- Last planet carrier of a 16 mm gearhead; it collects the torque of three planets and turns a lead screw.
- Datum: rear face of the output bearing; distances run rearward.
- Bearing: inner ring 4 bore, land 6.1 outside. Only this ring may be touched.
- Lock ring behind the bearing, against its outer ring: 8 opening, reaching back 2.3.
- Screw end: hexagon 3.48 across flats reaching back 3.8, with an M2 thread in its end for an M2 × 5 countersunk screw, head 4.48.
- Planets: on three hardened pins, 2 p6 (2.006 to 2.012 diameter), 4.5 from the axis, 120° apart. Planet faces begin at 5.2, and so does a sun gear on the axis.
- Ring gear tooth tips: 13.1 diameter.
- Torque 0.10 N m running, 0.23 N m stalled; thrust through the joint 85 N. A run into the frame's end plate at full speed gives 1 N m and 370 N for a moment.
- Greased and enclosed; 500 a year.

The pins set the material. At the tight end of their fit they are 0.012 mm over the 2 H7 holes, and only 0.8 mm of wall remains to the rim. That gives 210,000 × 0.006 × (1 + (2/3.6)²) / 2 = 820 MPa of hoop stress at the hole, and 210,000 × 0.006 × (2/3.6)² = 390 MPa at the rim. I use 42CrMo4 that yields at 750: it yields next to the hole, but the rim stays elastic and keeps the grip. At the loose end a pin has 0.004 mm of play, so all pins are pressed in with retaining compound. The carrier is turned, reamed for the pins and broached for the hexagon.

A disc of 12.6 mm clears the ring's teeth by 0.25 mm. It is 2.5 mm thick to hold the pins. At stall each pin takes 230 / (3 × 4.5) = 17 N. In a run into the end plate it takes 1,000 / (3 × 4.5) = 74 N, which bends it with 74 × 1.85 / 0.8 = 170 MPa, and the M2 screw takes 370 / 2.07 = 180 MPa; both bear that.

A 6 mm boss, 2.6 mm long, reaches through the lock ring and bears on the inner ring alone. The hexagon runs through boss and disc. At the rear a 4.6 mm countersink buries the screw's head, because the sun gear turns 0.1 mm away.

The part in CadQuery (millimetres):

```python
"""Output carrier. z = 0 is the disc's rear face, 5.1 behind the bearing; z points forward, to the bearing."""

import cadquery as cq

EDGE = 0.15  # chamfer on the disc's rims
HEX_AF = 3.5
END_SINK = 4.6
MODULE = 0.3
SUN_TEETH = 15
PLANETS = 3
ORBIT = MODULE * SUN_TEETH
PIN_HOLE = 2
PIN_MOUTH = 2.3
CARRIER_D = 12.6
OUTPUT_T = 2.5
OUTPUT_BOSS = (6, 2.6)

OUTPUT_L, OUTPUT_MOUTH = OUTPUT_T + OUTPUT_BOSS[1], 4.2

# disc and boss
carrier = (
    cq.Workplane("XY")
    .circle(CARRIER_D / 2)
    .extrude(OUTPUT_T)
    .edges("%CIRCLE")
    .chamfer(EDGE)
    .faces(">Z")
    .workplane(origin=(0, 0, 0))
    .circle(OUTPUT_BOSS[0] / 2)
    .extrude(OUTPUT_BOSS[1])
    .faces(">Z")
    .edges()
    .chamfer(0.1)
)

# hex socket with corners on the x axis, countersunk at both ends
hexagon = (
    cq.Workplane("XY")
    .polygon(6, HEX_AF, circumscribed=True)
    .extrude(OUTPUT_L)
    .rotate((0, 0, 0), (0, 0, 1), 30)
)
rear_sink = cq.Solid.makeCone(END_SINK / 2, 0, END_SINK / 2)
front_sink = cq.Solid.makeCone(
    OUTPUT_MOUTH / 2, 0, OUTPUT_MOUTH / 2, pnt=cq.Vector(0, 0, OUTPUT_L), dir=cq.Vector(0, 0, -1)
)
carrier = carrier.cut(hexagon).cut(cq.Workplane(obj=rear_sink)).cut(cq.Workplane(obj=front_sink))

# planet pin holes, countersunk from the rear
carrier = (
    carrier.faces("<Z")
    .workplane(origin=(0, 0, 0))
    .polarArray(ORBIT, 0, 360, PLANETS)
    .cskHole(PIN_HOLE, PIN_MOUTH, 90)
)

result = carrier
```
